Two of these fix each video plug to a server by hand, so 20,000 a year are needed. Measured backward from the front of the plug's flange, the screw passes a 3.1 mm bore to 10.8 mm, then a soft land with a 2.4 mm bore to 13.8 mm, where the hood's ear ends; from there to 27.8 mm the hood's side runs 3.0 mm from the screw's axis. The server's 4-40 UNC post may start up to 1.0 mm in front of the flange and must hold at least three full turns; undone, the tip may not stand out of the flange, and the screw must stay in the plug.

A stroke of 4.2 mm puts at least 3.2 mm into the furthest post. After the 0.5 mm point, that is 2.7 mm of full thread, or four turns.

The land sits in a groove 2.1 mm across and 7.2 mm long, which is its own 3 mm plus the stroke. One end of the groove keeps the screw captive with its tip flush. At the other end, the 4.4 mm stem presses the ear home. The stem clears the hood's side by 0.8 mm and carries the knob out behind it. The knob is 6 mm across and 10 mm long, with a slot for a stuck screw.

The groove is about as thin as the thread's root. At 0.1 N·m from the fingers it sees 16 x 100 / (π x 2.1³) = 55 MPa, which is low for steel.

I cold-head it in C10C, roll the thread and knurl, turn only the groove, and plate it with nickel.

The model, in CadQuery:

```python
"""Thumbscrew. 4-40 UNC, with its tip at z = 0."""

import cadquery as cq

DE_FLANGE_T = 0.8
EAR_L = 13
HOOD_L = 27
THREAD_D, THREAD_PITCH, THREAD_L, BLANK_D, POINT = 2.84, 0.635, 5.5, 2.43, 0.5
BORE_L = 3
GROOVE_D = 2.1
STEM_D, STEM_L = 4.4, HOOD_L - EAR_L + 1  # brings the knob out behind the hood
KNOB_D, KNOB_L, KNOB_CHAMFER, KNOB_SLOT = 6, 10, 0.5, (0.8, 1)
SCREW_TRAVEL = 4.2  # from flush with the flange; 3.2 to 3.9 of it enters the server's post
SHANK_L = DE_FLANGE_T + EAR_L + SCREW_TRAVEL
GROOVE_Z = SHANK_L - BORE_L - SCREW_TRAVEL

knob_z = SHANK_L + STEM_L
end = knob_z + KNOB_L  # the knob's rolled knurl is drawn smooth
outline = [(0, 0), (THREAD_D - 2 * POINT, 0), (THREAD_D, POINT), (THREAD_D, THREAD_L), (BLANK_D, THREAD_L), (BLANK_D, THREAD_L + THREAD_PITCH),
           (THREAD_D, THREAD_L + 2 * THREAD_PITCH), (THREAD_D, GROOVE_Z), (GROOVE_D, GROOVE_Z), (GROOVE_D, SHANK_L), (STEM_D, SHANK_L),
           (STEM_D, knob_z), (KNOB_D, knob_z), (KNOB_D, end - KNOB_CHAMFER), (KNOB_D - 2 * KNOB_CHAMFER, end), (0, end)]

result = (
    cq.Workplane("XZ")
    .polyline([(d / 2, z) for d, z in outline])
    .close()
    .revolve(360, (0, 0), (0, 1))
    .copyWorkplane(cq.Workplane("XY", origin=(0, 0, end)))
    .rect(2 * KNOB_D, KNOB_SLOT[0])
    .cutBlind(-KNOB_SLOT[1])
)
```
